Each leg of a barbecue cart comes in two halves of steel tube, 40 x 20 mm with a 1 mm wall, which butt end to end. This part lines them up from inside. Heights are from the seam.

- Tube bore: 38 x 18 mm, with 1 mm corner radii.
- An M5 bolt crosses the 40 mm width, midway in the depth, at +20 and at −20 mm. Tightening it must not crush the tube.
- An M5 rivet nut, 7.1 mm across, sits in one broad wall at −52 mm, 10 mm to one side of the middle. It can hold up to 3 mm of sheet, and should fix this part in the lower half. On half of the legs it lies on the other side of the middle.
- The upper half is slid on by the buyer.
- Damp gets inside.
- 80,000 a year, one pattern for all legs.

A channel lines up the halves: its web lies on the wall with the rivet nut, and its flanges stand behind the walls that the bolts squeeze. At 37.5 mm wide it leaves 0.25 mm a side, so the tube wall soon meets a flange. It is 17.5 mm deep in the 18 mm bore, which lets the upper half slide on.

A steel sleeve between the flanges at each bolt keeps the tube from being crushed. Without it, a flange is held only along the web, 7.5 mm from the bolt's axis, and folds inward at about 0.4 kN (25 mm of its length, yielding at 200 MPa). The tube wall bears some 1.5 kN more, but 2.5 N·m from a screwdriver draws an M5 bolt to about 2.5 kN, which is 0.6 kN too much for the two. Each sleeve is 34.5 mm long and 9 mm across, with a 6 mm bore. Its section of 35 mm² bears even the whole 2.5 kN at about 70 MPa.

I use 1.5 mm DC01. With the tube's 1 mm wall the rivet nut grips 2.5 mm, inside its 3 mm limit.

The channel runs from −64 to +40 mm, past the rivet nut below and the bolt above. Both flanges have 6 mm holes at ±20 mm. The web has two 7.1 mm holes at −52 mm, one on each side of the middle, so one pattern fits every leg.

At 80,000 a year a progressive die pierces, forms and parts the channel. The sleeves are cut from tube; a pin through the flange holes lines each one up, and a MIG tack at each end holds it. Zinc plating follows, against the damp.

CAD program (CadQuery, mm):

```python
"""Joiner. A channel that the rivet nut at -52 mm holds in the leg's lower half; its flanges stand behind the bolted walls, with a welded sleeve between them at each bolt. Origin: the leg's seam."""

import cadquery as cq

BOTH = (-1, 1)
BEND_R = 1
FLANGE = 20
M5_HOLE = 6
RIVET_NUT_HOLE = 7.1
SPAN = 315
LEG_W = 40
LEG_D = 20
LEG_WALL = 1
LEG_X = SPAN + LEG_W / 2
SEAM_Z = 412
SPLICE_ZS = (SEAM_Z - 20, SEAM_Z + 20)
JOINER_ZS, JOINER_T, JOINER_PLAY = (-64, 40), 1.5, 0.25
SLEEVE_D = 9
RAIL_SCREW_DZ = 52
RAIL_SCREW_X = SPAN + LEG_W - FLANGE / 2


def block(x, y, tip, r):
    """A block as long as the joiner, from -y to tip, with its two corners at -y rounded."""
    start, end = JOINER_ZS
    return (
        cq.Workplane("XY", origin=(0, 0, start))
        .polyline([(-x, tip), (-x, -y), (x, -y), (x, tip)])
        .close()
        .extrude(end - start)
        .edges("|Z and <Y")
        .fillet(r)
    )


x, y = LEG_W / 2 - LEG_WALL - JOINER_PLAY, LEG_D / 2 - LEG_WALL
tip = y - 2 * JOINER_PLAY

splice_holes = (
    cq.Workplane("YZ")
    .pushPoints([(0, z - SEAM_Z) for z in SPLICE_ZS])
    .circle(M5_HOLE / 2)
    .extrude(LEG_W / 2, both=True)
)
# Sleeves that keep the bolts from folding the flanges; the splice holes bore them
sleeves = (
    cq.Workplane("YZ")
    .pushPoints([(0, z - SEAM_Z) for z in SPLICE_ZS])
    .circle(SLEEVE_D / 2)
    .extrude(x - JOINER_T, both=True)
)
rivet_nut_holes = (
    cq.Workplane("XZ")
    .pushPoints([(s * (RAIL_SCREW_X - LEG_X), -RAIL_SCREW_DZ) for s in BOTH])
    .circle(RIVET_NUT_HOLE / 2)
    .extrude(LEG_D / 2, both=True)
)

joiner = (
    block(x, y, tip, BEND_R + JOINER_T)
    .cut(block(x - JOINER_T, y - JOINER_T, tip, BEND_R))
    .union(sleeves)
    .cut(splice_holes)
    .cut(rivet_nut_holes)
)

result = joiner
```
